The operator of a lifting arm steers the load by a handle set well out from the gripper. A beam connects the two. Distances are from the gripper's upright turning axis.

- Inner end: the flat side of a 60 mm square steel post, 30 mm from the axis.
- Outer end: the handle's top bar, a level steel tube 32 mm in diameter that crosses the beam. Its axis is 902 mm out, at the height of the beam's own.
- Both joints are permanent.
- Four plastic hose holders sit on top, at 238, 496, 780 and 838 mm. Each is held by one M5 screw from above, which must come out again.
- The operator may push with 300 N in any direction, also on the handle's lower bar, 345 mm below.

Indoor use. 80 a year.

A push of 300 N on the handle bends the beam at the post with 300 x 0.872 = 262 N m, sideways as well as up or down. A square tube is equally stiff both ways, and its closed section also takes the twist from the lower bar.

In 40 x 40 x 3 tube of S235 the bending stress is 262,000 / 4,800 mm³ = 55 MPa.

The tube is 34 mm wide inside. At the outer end its upper and lower walls can therefore reach over the 32 mm bar as far as its axis, while the side walls are coped to a 16 mm radius. The weld then holds the bar on three sides. The inner end is a plain square cut.

A 3 mm wall is too thin for a good M5 thread, so the top has four 7 mm holes for blind rivet nuts. They go in after the beam is welded and painted.

The model, in build123d:

```python
"""Handle beam. x runs outward from the post's side, 30 mm from the turning axis; y is up, and z lies along the handle's top bar."""

from build123d import *

POST = 60
BEAM = 40
HANDLE_Y = -902
BEAM_WALL = 3
HANDLE_D = 32
CLIPS_Y, TEES_Y = (-496, -780), (-238, -838)
RIVET_NUT_HOLE = 7
BEAM_L = -HANDLE_Y - POST / 2


def cross_rod(d, start, way, length):
    return Solid.make_cylinder(d / 2, length, Plane(start, z_dir=way))


def square_tube(size, wall, start, end, copes=()):
    """A square hollow section along x. copes: (x, radius) of round pieces along z that it fits against."""
    with BuildPart() as tube:
        with BuildSketch(Plane.YZ.offset(start)):
            RectangleRounded(size, size, 1.5 * wall)
            RectangleRounded(size - 2 * wall, size - 2 * wall, 0.5 * wall, mode=Mode.SUBTRACT)
        extrude(amount=end - start)
        for x, radius in copes:
            with Locations((x, 0, 0)):
                Cylinder(radius, 2 * size, mode=Mode.SUBTRACT)
    return tube.part


CLIP_SCREWS = [(-y - POST / 2, 0) for y in CLIPS_Y + TEES_Y]

with BuildPart() as beam:
    add(square_tube(BEAM, BEAM_WALL, 0, BEAM_L, [(BEAM_L, HANDLE_D / 2)]))
    add([cross_rod(RIVET_NUT_HOLE, (x, 0, 0), (0, 1, 0), BEAM) for x, _ in CLIP_SCREWS], mode=Mode.SUBTRACT)

result = beam.part
```
